Two of these lengthwise members, 400 a year, form the spine of a driverless warehouse vehicle's welded chassis. With heights from the floor and lengths from the drive axle, positive to the rear, each joins a base plate, top at 33 mm, to a lift floor, underside at 170 mm, that starts at −436; it crosses three upright webs, 8 mm thick and just as high, at −257, −173 and 290, and at the rear ties down a seat plate whose underside is at 55 mm from 336 to 424, and which pulls each of the two upward with up to 4 kN at 380. Two motor plugs point at its side, 100 mm high at 195 and 245, and their leads, up to 9 mm thick, have to pass through it. The motors ride on the sprung drive wheels' rockers, so plugs and leads rise and fall there by up to 24 mm each way.

The member fills the height between two flat plates, so it can be a flat profile: 8 mm S235, laser cut, 137 mm high and welded in. Where it crosses the webs it has slots from the top to half its height, 8.5 mm wide, so that rail and web slide into each other and stand square before welding. Two tabs on each long edge, 40 mm long and 6 mm high, locate it in the plates.

Behind 336 mm only a 22 mm high tail runs on under the seat plate. Taken alone, it would see 4,000 N × 44 mm / 645 mm³ = 273 MPa, above the steel's 235, so it relies on the base plate and the seat plate, which are welded to it as flanges.

A window of 96 × 84 mm centred at 220 mm takes both motor leads. It is open from 59.5 to 143.5 mm, and they sweep 71.5 to 128.5 mm at most, so they stay clear of its edges. Three more of that size remove about half a kilogram each, and 26.5 mm of plate stays above and below them.

CAD program (FreeCAD, mm):

```python
"""Frame rail. x runs along the vehicle, y is the height over the floor."""

import FreeCAD as App
import Part
from FreeCAD import Vector

PLATE = 8
BASE_Z = 25
FLOOR_Z = 170
BASE_TOP = BASE_Z + PLATE
FLOOR_FRONT = -436
WEB_REACH = 42
WEB_REAR_Y = 290
TAB_YS, TAB_L, TAB_H, TAB_PLAY = (-380, -100), 40, 6, 0.5
PEDESTAL_Z = 55
PEDESTAL_L = 88
PIVOT_Y = -215
WEB_YS = (PIVOT_Y - WEB_REACH, PIVOT_Y + WEB_REACH, WEB_REAR_Y)
BEAM_Y = 380
GEAR_INPUT = 100
MOTOR_PLUGS = (95, 145)
MOTOR_PLUG_Y = GEAR_INPUT + sum(MOTOR_PLUGS) / 2


def plate_box(x, y, length, height):
    """Box of the plate's thickness, centred on (x, y, 0)."""
    return Part.makeBox(length, height, PLATE, Vector(x - length / 2, y - height / 2, -PLATE / 2))


def window(x, y, length, height, radius):
    """Plate box with rounded corners."""
    box = plate_box(x, y, length, height)
    corners = [e for e in box.Edges if e.BoundBox.ZLength > PLATE / 2]
    return box.makeFillet(radius, corners)


notch, lap_z = PEDESTAL_L / 2, (BASE_TOP + FLOOR_Z) / 2
outline = [
    (FLOOR_FRONT, BASE_TOP),
    (BEAM_Y + notch, BASE_TOP),
    (BEAM_Y + notch, PEDESTAL_Z),
    (BEAM_Y - notch, PEDESTAL_Z),
    (BEAM_Y - notch, FLOOR_Z),
    (FLOOR_FRONT, FLOOR_Z),
]
points = [Vector(x, y, -PLATE / 2) for x, y in outline]
rail = Part.Face(Part.makePolygon(points + points[:1])).extrude(Vector(0, 0, PLATE))

tabs = [plate_box(y, lap_z, TAB_L, FLOOR_Z - BASE_TOP + 2 * TAB_H) for y in TAB_YS]
rail = rail.multiFuse(tabs).removeSplitter()

cuts = [plate_box(y, FLOOR_Z, PLATE + TAB_PLAY, FLOOR_Z - BASE_TOP) for y in WEB_YS]
cuts += [window(y, lap_z, 96, 84, 20) for y in (-340, -70, 80, MOTOR_PLUG_Y)]
for tool in cuts:
    rail = rail.cut(tool)

result = rail.removeSplitter()
Part.show(result)
```
